Design the wheel of a 40:1 worm gear that drives a grease pump's upright shaft.

Datum: the shaft's axis, and the height of the worm's axis.
- Worm: hardened steel, single start, right-handed, module 2.5, pressure angle 20°, pitch diameter 30, outside 35. Its axis passes 65 mm from the shaft's.
- Backlash: about 0.2 mm.
- Shaft: seat of 32, with a key 10 x 8 x 28 that stands 3 proud. The wheel is held between a collar 18 above the datum and a spacer 18 below it.
- It is lowered through a mouth of 112 mm.
- Torque up to 90 N m at 35 rpm, in an oil bath.
- The gear hobbing machine has no radial feed.
- 300 a year.

Forty teeth of module 2.5 give a pitch diameter of 100, which with the worm's 30 makes the 65 mm centres. At 90 N m the teeth carry 90 / 0.05 = 1.8 kN while the worm slides across them. Tin bronze runs well against hardened steel, so I turn the wheel from centrifugally cast CuSn12 tube.

The rim is 24 wide and 108 across, which passes the mouth with 2 a side. A throat of radius 12.5 about the worm's axis lets the teeth wrap the worm and bear on it along lines, not at a point. Such teeth are normally hobbed with radial feed. Without it, each gap is milled to form, indexed from the bore.

The hub is 54 across and 36 long, which fills the space between collar and spacer. The key presses on it with about 5.6 kN over 18 x 3 mm, or 104 MPa, which bronze bears.

The part in CadQuery (millimetres):

```python
"""Worm wheel. Tin bronze. Its teeth wrap the worm, and bear on it along lines right across the rim.

They are milled to that form, since the hobbing machine doesn't feed radially"""

from math import atan, cos, degrees, hypot, pi, radians, sin, sqrt, tan
import cadquery as cq

KEYS = {14: (5, 5, 3, 2.3), 24: (8, 7, 4, 3.3), 30: (8, 7, 4, 3.3), 32: (10, 8, 5, 3.3)}  # DIN 6885: width, height, depth in shaft and hub
HUB_CHAMFER = 0.8
MODULE, TEETH, PRESSURE_ANGLE, BACKLASH = 2.5, 40, 20, 0.2
WORM_PD = 30
LEAD = pi * MODULE
WHEEL_PD, WHEEL_D, WHEEL_W = MODULE * TEETH, 108, 24
WHEEL_HUB_D, WHEEL_HUB_L, WHEEL_BORE = 54, 36, 32
CENTRES, THROAT_R = (WORM_PD + WHEEL_PD) / 2, WORM_PD / 2 - MODULE


def polar(r, angle, z=0):
    return cq.Vector(r * cos(radians(angle)), r * sin(radians(angle)), z)


def circle(count, start=0):
    return [start + 360 * k / count for k in range(count)]


def row(count, pitch):
    return [pitch * (k - (count - 1) / 2) for k in range(count)]


def keyed_bore(d, z0, z1):
    width, _, _, depth = KEYS[d]
    bore = (
        cq.Workplane("XZ")
        .polyline([(0, z0), (d / 2 + HUB_CHAMFER, z0), (d / 2, z0 + HUB_CHAMFER), (d / 2, z1 - HUB_CHAMFER), (d / 2 + HUB_CHAMFER, z1), (0, z1)])
        .close()
        .revolve(360, (0, 0), (0, 1))
    )
    keyway = cq.Workplane("XY", origin=(0, 0, z0)).box(d / 2 + depth, width, z1 - z0, centered=(False, True, False))
    return bore.union(keyway)


def wheel_blank():
    """Hub and disc; the rim is hollowed to a throat round the worm."""
    half = [(WHEEL_D / 2, WHEEL_W / 2), (WHEEL_HUB_D / 2 + 3, WHEEL_W / 2), (WHEEL_HUB_D / 2, WHEEL_HUB_L / 2), (0, WHEEL_HUB_L / 2)]
    blank = cq.Workplane("XZ").polyline([(u, -z) for u, z in half[::-1]] + half).close().revolve(360, (0, 0), (0, 1))
    throat = cq.Workplane("XZ").moveTo(CENTRES, 0).circle(THROAT_R).revolve(360, (0, 0), (0, 1))
    return blank.cut(throat).cut(keyed_bore(WHEEL_BORE, -WHEEL_HUB_L / 2, WHEEL_HUB_L / 2))


def gap_edge(r, z, side, play=BACKLASH):
    """The wheel's flank at the radius r and the height z: as far to that side as the worm's thread reaches while the two roll together."""
    def reach(turn):
        inward = CENTRES - r * cos(turn)
        thread = LEAD / 4 + play / 2 - (hypot(inward, z) - WORM_PD / 2) * tan(radians(PRESSURE_ANGLE))
        return side * turn + (thread + side * (LEAD * atan(z / inward) / (2 * pi) - r * sin(turn))) / (WHEEL_PD / 2)

    return polar(r, side * degrees(max(reach(radians(a / 4)) for a in range(-120, 121))))


def tooth_gap():
    """The room between two teeth, toward +x, with a round root."""
    sections = []
    for z in row(7, (WHEEL_W + 1) / 6):
        root, low = (CENTRES - sqrt((WORM_PD / 2 + depth * MODULE) ** 2 - z**2) for depth in (1.25, 0.95))
        high = WHEEL_D / 2 + 0.5
        left, right = ([gap_edge(r, z, side) for r in (low, (low + high) / 2, high)] for side in (-1, 1))
        sections.append(
            cq.Workplane("XY", origin=(0, 0, z))
            .moveTo(left[0].x, left[0].y)
            .threePointArc(left[1], left[2])
            .lineTo(right[2].x, right[2].y)
            .threePointArc(right[1], right[0])
            .threePointArc((left[0] + right[0]).normalized() * root, left[0])
            .close()
            .val()
        )
    return cq.Solid.makeLoft(sections)


gap = tooth_gap()
gaps = cq.Workplane("XY").newObject([gap.moved(cq.Location((0, 0, 0), (0, 0, 1), a)) for a in circle(TEETH, 180 / TEETH)])

result = wheel_blank().cut(gaps)
```
